- Closes the rear of a servo motor over its encoder and carries the encoder's socket. One per motor, 30,000 a year.
- Datum: shaft axis and the joint face on the housing in front; distances run rearward.
- The housing offers a spigot of 63.94 mm, 2.4 mm high, an O-ring 64 x 1.5 round it, and four M3 threads, 8 mm deep, at (13.6, 35.2) and quarter turns.
- Inside: a 52 mm circuit board whose tallest part ends at 10.1 mm.
- On top: a socket with a base of 23.4 x 11 mm, its own axis 12.8 mm to one side at 5.2 mm, its seat 39 mm above the axis. Two M2 studs 18 mm apart hold it; its leads need a window of 9.2 x 5 mm.
- Machine parts begin 31 mm behind the joint.
- The motor's four M6 mounting screws, on a 90 mm circle at 45° to its sides, go in from behind past the cover's corners, with washers of 11 mm.
- Washdown to IP67, housing up to 90 °C.

The shell needs a sealed joint at the front and a socket seat on top. Die-cast A380 gives both in one piece, with a slide for the window. Only the joint face and its bore are turned; the holes are drilled and tapped.

The cover ends 16.2 mm behind the joint. Its inside is 12.2 mm deep at the middle, which clears the tallest part on the board by 2.1 mm. The sloping sides follow the inside with a wall of about 2.1 mm, and the round crown is about 4 mm thick.

A step 1.15 mm deep, closed inward by the housing's spigot, squeezes the 1.5 mm O-ring by 23 %. The screws clamp 5 mm ears at the bottom of open pockets, so an M3 x 12 screw engages 7 mm.

Three of the four full corners are cored out. The one under the socket stays solid, because a pocket there could lead water past the O-ring into the window.

CAD program (FreeCAD, mm):

```python
"""Encoder cover.

Sizes are in the motor's own frame: z runs forward along the shaft, 0 at the face of the motor's mounting flange.
The joint with the brake housing lies at z = -128.6, and the cover reaches from there toward -z.
y points up to the socket, x to the right as seen from the front."""

import FreeCAD as App
import Part
from FreeCAD import Vector
from math import copysign, cos, radians, sin, sqrt, tan

FRAME = 80
SEAM_Z, COVER_Z = -89, -128.6
REAR_Z = -144.8
NOTCH, DIAGONAL, CORNER_R, NOTCH_R = 26, 39.5, 3, 1.2  # corner reliefs for M6 mounting screws with ISO 7092 washers of 11
CHANNEL_X, CHANNEL_FLOOR, CHANNEL_START, CHANNEL_R, CHANNEL_EDGE_R = 18.6, 31.6, 27.6, 3.5, 2.4
EAR_T = 5
BODY_DRAFT = 0.55
BRAKE_DRAFT = 0.8
COVER_DRAFT = 1.8
RIB_DRAFT = 3
STOCK = 0.4
COVER_SCREW = (13.6, 35.2)
CORD_GROOVE_W = 2
CORD_GROOVE_H = 1.15
COVER_SPIGOT_D, COVER_SPIGOT_L = 64, 2.4
LOBE_POCKET = [(36.3, 22.9, 1.6), (28, 22.9, 1.6), (36.3, 9.5, 1.6)]  # cores out the body's full corners
COVER_WALL, COVER_SIDE, COVER_SLOPE, COVER_BULGE_R = 2.5, 5.7, 0.6, 150
CROWN_D, CROWN_H, CROWN_PANEL = 44, 1.5, (26, 15)
HOOD_X, HOOD_Z = 10.3, -140
SIGNAL_X, SIGNAL_Z, SIGNAL_Y = -12.8, -133.8, 39
SIGNAL_BASE = (23.4, 11)
SIGNAL_SCREWS = 18
SIGNAL_WINDOW = (9.2, 5)
SIGNAL_WINDOW_R = 1.5
THREADS = {2: (0.4, 2.4), 3: (0.5, 3.4), 6: (1.0, 6.6)}
Z_AXIS = Vector(0, 0, 1)


def lean(angle):
    return tan(radians(angle))


def polar(r, angle):
    return r * cos(radians(angle)), r * sin(radians(angle))


def turned(point, angle):
    c, s = polar(1, angle)
    return (point[0] * c - point[1] * s, point[0] * s + point[1] * c, *point[2:])


def pinwheel(point):
    return [turned(point, 90 * k) for k in range(4)]


def on_top(x, y, z):
    """The placement of a fitting: its z points up, its y to the rear."""
    return App.Placement(Vector(x, y, z), App.Rotation(Vector(1, 0, 0), -90))


SIGNAL_SEAT = on_top(SIGNAL_X, SIGNAL_Y, SIGNAL_Z)
SIGNAL_SCREW_AT = [(-SIGNAL_SCREWS / 2, 0), (SIGNAL_SCREWS / 2, 0)]
COVER_TAPS = pinwheel(COVER_SCREW), 3, 8
SIGNAL_TAPS = SIGNAL_SCREW_AT, 2, 4.4


def outline(points, z, inset=0):
    """A closed outline at z through (x, y) or (x, y, corner radius), counterclockwise, moved inward by inset."""
    corners = []
    for i, point in enumerate(points):
        last, following = points[i - 1], points[(i + 1) % len(points)]
        corner = Vector(point[0], point[1], z)
        before = (corner - Vector(last[0], last[1], z)).normalize()
        after = (Vector(following[0], following[1], z) - corner).normalize()
        c = before.dot(after)
        corner = corner + Z_AXIS.cross(before + after) * (inset / (1 + c))
        if len(point) == 3:
            # Outer corners get tighter as the outline shrinks, inner ones wider
            r = point[2] - copysign(inset, before.cross(after).z)
            trim = r * sqrt((1 - c) / (1 + c))
            middle = corner + (after - before).normalize() * (r / sqrt((1 + c) / 2) - r)
            corners.append([corner - before * trim, middle, corner + after * trim])
        else:
            corners.append([corner])
    edges = []
    for i, corner in enumerate(corners):
        edges.append(Part.LineSegment(corners[i - 1][-1], corner[0]).toShape())
        if len(corner) == 3:
            edges.append(Part.Arc(*corner).toShape())
    return Part.Wire(edges)


def rounded(size, r):
    x, y = size[0] / 2, size[1] / 2
    return [(-x, -y, r), (x, -y, r), (x, y, r), (-x, y, r)]


def drafted(points, z, height, angle):
    """The outline raised from z (sunk, if height is negative), its walls leaning in by angle."""
    inset = abs(height) * lean(angle)
    return Part.makeLoft([outline(points, z), outline(points, z + height, inset)], True, True)


def sunk_disc(d, z, depth, angle):
    """A disc sunk from z, its wall leaning in by angle."""
    return Part.makeCone(d / 2 - depth * lean(angle), d / 2, depth, Vector(0, 0, z - depth))


def drill_depth(d, depth):
    return depth + 2 * THREADS[d][0]


def tapped(shape, taps, placement):
    """Cuts blind tapped holes from the face of a fitting."""
    places, d, depth = taps
    for size, length in ((d, depth), (d - THREADS[d][0], drill_depth(d, depth))):
        shape = bored(shape, places, size, 0, length, placement)
    return shape


def bored(shape, places, d, z, depth, placement=App.Placement()):
    """Cuts plain holes down from the face at z."""
    for x, y in places:
        hole = Part.makeCylinder(d / 2, depth, Vector(x, y, z - depth))
        shape = shape.cut(hole.transformed(placement.toMatrix()))
    return shape


def body_outline(inset):
    """The body's section, inset from the flange's by the draft."""
    side, notch, diagonal = FRAME / 2 - inset, NOTCH - inset, (DIAGONAL - inset) * sqrt(2)
    start, wall = CHANNEL_START - inset, CHANNEL_X - inset
    corner = [(side, notch, CORNER_R - inset), (diagonal - notch, notch, NOTCH_R + inset),
              (start, diagonal - start, 2), (wall, CHANNEL_FLOOR - inset, CHANNEL_R + inset), (wall, side, CHANNEL_EDGE_R + 0.4 - inset)]
    return [turned(p, 90 * k) for k in range(4) for p in corner]


def inset_at(z):
    """What the draft has taken off each side of the brake housing at z."""
    return -SEAM_Z * lean(BODY_DRAFT) + (SEAM_Z - z) * lean(BRAKE_DRAFT)


def bore_out(shape, profile):
    """Cuts away what lies between a turned profile and the axis."""
    points = [(0, profile[0][1]), *profile, (0, profile[-1][1]), (0, profile[0][1])]
    section = Part.Face(Part.makePolygon([Vector(r, 0, z) for r, z in points]))
    return shape.cut(section.revolve(Vector(0, 0, 0), Z_AXIS, 360))


def face_off(shape, z):
    return shape.cut(Part.makeBox(2 * FRAME, 2 * FRAME, 1, Vector(-FRAME, -FRAME, z)))


def pillow(shift):
    """The cover's four sloping, slightly bulged sides, moved forward by shift."""
    side_z, top_z = COVER_Z - COVER_SIDE + shift, REAR_Z + CROWN_H + shift
    centre = FRAME / 2 - inset_at(COVER_Z) - COVER_BULGE_R
    # The cone's seam is on the side away from the cover
    side = Part.makeCone(COVER_BULGE_R - (side_z - top_z) / COVER_SLOPE, COVER_BULGE_R + (COVER_Z + 1 - side_z) / COVER_SLOPE,
                         COVER_Z + 1 - top_z, Vector(-centre, 0, top_z))
    shape = side
    for k in range(1, 4):
        shape = shape.common(side.rotated(Vector(0, 0, 0), Z_AXIS, 90 * k))
    return shape


def cover_room():
    room = sunk_disc(COVER_SPIGOT_D - 2 * STOCK, COVER_Z + STOCK, COVER_Z - REAR_Z, RIB_DRAFT)
    return room.common(pillow(COVER_WALL))


def signal_window():
    window = drafted(rounded(SIGNAL_WINDOW, SIGNAL_WINDOW_R), 0, -15, RIB_DRAFT)
    return window.transformed(SIGNAL_SEAT.toMatrix())


def cover_casting():
    front = COVER_Z + STOCK
    section = body_outline(inset_at(COVER_Z) - STOCK * lean(COVER_DRAFT))
    hood = [(-NOTCH - 2, 5), (HOOD_X + 2, 5), (HOOD_X + 2, FRAME / 2 + 2), (-NOTCH - 2, FRAME / 2 + 2)]
    keep = pillow(0).fuse(drafted(hood, front, HOOD_Z - front, COVER_DRAFT))
    casting = drafted(section, front, REAR_Z + 1 - front, COVER_DRAFT).common(keep)
    casting = casting.fuse(sunk_disc(CROWN_D + 1.6, REAR_Z + CROWN_H + 0.3, CROWN_H + 0.3, 25)).removeSplitter()
    casting = casting.cut(drafted(rounded(CROWN_PANEL, 1), REAR_Z, 0.3, 20))
    # Pockets for the screws' heads
    x, y = COVER_SCREW
    pocket = drafted([(HOOD_X - 0.5, y - 3.4, 3.6), (CHANNEL_START, y - 7.4), (CHANNEL_START, FRAME / 2 + 3), (HOOD_X - 0.5, FRAME / 2 + 3)],
                     REAR_Z, COVER_Z - EAR_T - REAR_Z, 2.5)
    for angle in (0, 90, 180, 270):
        casting = casting.cut(pocket.rotated(Vector(0, 0, 0), Z_AXIS, angle))
    # Seat and window of the encoder socket
    seat = drafted(rounded((SIGNAL_BASE[0], 2 * (COVER_Z - SIGNAL_Z)), 1.5), -1.4, 1.4, 5)
    casting = casting.fuse(seat.transformed(SIGNAL_SEAT.toMatrix())).removeSplitter()
    casting = casting.cut(signal_window())
    # The corner under the socket stays solid, so that nothing leads past the O-ring to its window
    lobe = drafted(LOBE_POCKET, front, -3.4, 5)
    for angle in (180, 270, 360):
        casting = casting.cut(lobe.rotated(Vector(0, 0, 0), Z_AXIS, angle))
    return casting.cut(cover_room())


def cover_seat_profile():
    groove, r, floor = COVER_SPIGOT_D / 2 + CORD_GROOVE_W + 0.1, COVER_SPIGOT_D / 2, COVER_Z - CORD_GROOVE_H
    return [(groove, COVER_Z), (groove, floor), (r + 0.3, floor), (r, floor - 0.3), (r, COVER_Z - COVER_SPIGOT_L - 0.4), (r - 1.5, COVER_Z - COVER_SPIGOT_L - 0.4)]


cover = cover_casting()
cover = face_off(cover, COVER_Z)
cover = bore_out(cover, cover_seat_profile())
cover = bored(cover, COVER_TAPS[0], THREADS[3][1], COVER_Z, EAR_T)
cover = tapped(cover, SIGNAL_TAPS, SIGNAL_SEAT)

result = cover.removeSplitter()
Part.show(result)
```
